- Near half of a blade that sweeps bad packs off a belt, both ways, at 0.8 m/s.
- Datum: a point on the carriage's flat underside, midway along it. x is along the stroke (near side minus), y is along the belt, heights are down.
- Carriage: y from −28 to 18, x ±50. M5 threads at x −22, y −20 and 10. A mirrored half fills the other side of x = 0.
- The bad pack's centre moves from y −129 to −79 during the stroke.
- Neighbouring lids may come to y −170 behind it and −34 ahead of it.
- Lid tops are 22 mm down, the belt 62 mm.
- A fixed leg starts at y 44; fingers need 25 mm.
- A jam loads the pair with 147 N at y −105, 43 mm down.
- Food area, rinsed; 40 a year.

The push is needed well upstream of the carriage, so the piece is an angle: a flange screwed under the carriage, and a blade folded down at its upstream end. It is laser-cut from 2 mm stainless 304 with one bend.

The blade runs from y −134 to −77. That centres it on the moving pack and leaves 36 and 43 mm to the neighbouring lids. It reaches 56 mm down, 6 mm clear of the belt.

Past the blade the fold continues only 13 mm deep. This stiffens the flange, and packs ahead pass 9 mm beneath it.

In a jam the two blades bend together: 147 × 42 N mm on 76 mm³ gives 81 MPa. The flange is 35 mm wide in the direction of the push, so it barely bends sideways. It ends with the carriage at y 18, so 26 mm stay free for fingers.

The model, in CadQuery:

```python
"""Near paddle."""

import cadquery as cq

BEND_R = {0.5: 1, 1.5: 1.5, 2: 2, 3: 4, 4: 5}  # inside radius by thickness
CLEAR = {3: 3.4, 4: 4.5, 5: 5.5, 6: 6.6, 8: 9, 10: 11, 12: 13}
RAIL_BRACKET_Y = {"short": (-900, -265, 5), "long": (338, 970, 1880)}
LEG_W = 40
LEG_Y = RAIL_BRACKET_Y["short"][-1], RAIL_BRACKET_Y["long"][0]
CYLINDER_Y = 274
FINGER_GAP = 26  # from carriage and paddle to the rear legs; ISO 13854 asks 25
CARRIAGE_Y = (246, LEG_Y[1] - LEG_W / 2 - FINGER_GAP)
CARRIAGE_Z = 962
CARRIAGE_SCREWS = (44, 30)
PADDLE_T, PADDLE_FLANGE, PADDLE_Y, BLADE_W, BLADE_LOW, PADDLE_RIB = 2, 35, (140, CARRIAGE_Y[1]), 57, 906, 13


def grid(size, at=(0, 0)):
    return [(at[0] + a * size[0] / 2, at[1] + b * size[1] / 2) for a in (-1, 1) for b in (-1, 1)]


PADDLE_SCREWS = grid(CARRIAGE_SCREWS, (0, sum(CARRIAGE_Y) / 2 - CYLINDER_Y))


def folded(plane, t, hand, flange, deep):
    """Section of bent sheet, with its outer corner at the origin of the plane."""
    inside = BEND_R[t]
    outside = inside + t
    return (
        plane.moveTo(hand * flange, 0)
        .lineTo(hand * outside, 0)
        .tangentArcPoint((-hand * outside, -outside))
        .lineTo(0, -deep)
        .lineTo(hand * t, -deep)
        .lineTo(hand * t, -outside)
        .tangentArcPoint((hand * inside, inside))
        .lineTo(hand * flange, -t)
        .close()
    )


hand = -1

(y0, y1), deep = (y - CYLINDER_Y for y in PADDLE_Y), CARRIAGE_Z - BLADE_LOW

half = folded(cq.Workplane("XZ", origin=(0, y1, 0)), PADDLE_T, hand, PADDLE_FLANGE, deep).extrude(y1 - y0)

notch = (
    cq.Workplane("XY")
    .box(2 * PADDLE_T, y1 - y0, deep, centered=(True, False, False))
    .edges("|X")
    .fillet(5)
    .translate((0, y0 + BLADE_W, -PADDLE_RIB - deep))
)
half = half.cut(notch).edges("|X").edges("<Z").fillet(4)

holes = (
    cq.Workplane("XY")
    .pushPoints([at for at in PADDLE_SCREWS if hand * at[0] > 0])
    .circle(CLEAR[5] / 2)
    .extrude(-PADDLE_T)
)

result = half.cut(holes)
```
